- Purpose: tie the front ends of two bumper slide rods together and pass the bumper's push to the springs and end stops.
- Origin: midway between the rods' ends, on their axes; x across, y rearward, z up.
- Rods: 16 mm, at x ±70, ends at y 0, with M8 threads in them.
- Springs: 26 mm outside, round the rods, pressing forward on the plane y 0.
- Rubber stops: 30 mm across, at x ±26, z 0; they meet the same plane at the end of travel.
- Above: a 4 mm S355 carriage plate, underside at z 14, rear edge at y 0, 318 mm wide there and 20 mm deep at the middle. It brings in the push at x ±160.
- Worst push: 1,080 N in all, half at each end, taken by the stops.
- Outdoors, wet. 40 a year.

Half the push enters at x 160 and leaves at x 26, so the middle must carry 540 N x 134 mm = 72 N m. A 6 mm bar, 28 mm high, has only 168 mm³ against that: 430 MPa. Stitch welded under the carriage plate it becomes an angle section. An angle's principal axes are slanted, so it also bends up or down under this push, which leaves about 345 mm³ at the plate's lower front edge. The stress falls to roughly 210 MPa. That is 60% of S355's yield.

The bar is laser cut from 6 mm S355 and zinc plated after welding. It is 318 mm long, the width of the plate above. Around the rods it reaches 14 mm above and below their axes, which backs the whole 26 mm spring. Toward the ends, where only the plate's weld needs it, it tapers to 14 mm high. Two 9 mm holes take the M8 screws into the rods.

The model, in FreeCAD:

```python
"""Carriage bar. Origin midway between the rods' ends."""

import FreeCAD as App
import Part
from FreeCAD import Vector

SIDES = (1, -1)  # left, right
CLEAR = {3: 3.4, 4: 4.5, 5: 5.5, 6: 6.6, 8: 9, 10: 11}  # clearance holes
THICK = 4
HEAVY = 6
LINK_Z = 194
CARRIAGE_HALF = 159
ROD_X = 70
ROD_Z = 176


def both(half):
    """Corners of a symmetric outline from those of its half at +x."""
    return [*half, *[(-x, z) for x, z in reversed(half)]]


def round_corners(shape, x, z, radius):
    """Round the edges along y at (x, z) and (-x, z)."""
    edges = [
        e for e in shape.Edges
        if abs(abs(e.CenterOfMass.x) - x) < 0.01 and abs(e.CenterOfMass.z - z) < 0.01
    ]
    return shape.makeFillet(radius, edges)


corners = both([(CARRIAGE_HALF, LINK_Z - THICK - ROD_Z), (CARRIAGE_HALF, 0), (ROD_X + 20, -14)])
points = [Vector(x, 0, z) for x, z in corners]
bar = Part.Face(Part.makePolygon(points + points[:1])).extrude(Vector(0, -HEAVY, 0))
bar = round_corners(bar, CARRIAGE_HALF, 0, 4)
bar = round_corners(bar, ROD_X + 20, -14, 20)

for s in SIDES:
    bar = bar.cut(Part.makeCylinder(CLEAR[8] / 2, HEAVY + 2, Vector(s * ROD_X, 1, 0), Vector(0, -1, 0)))

result = bar
Part.show(result)
```
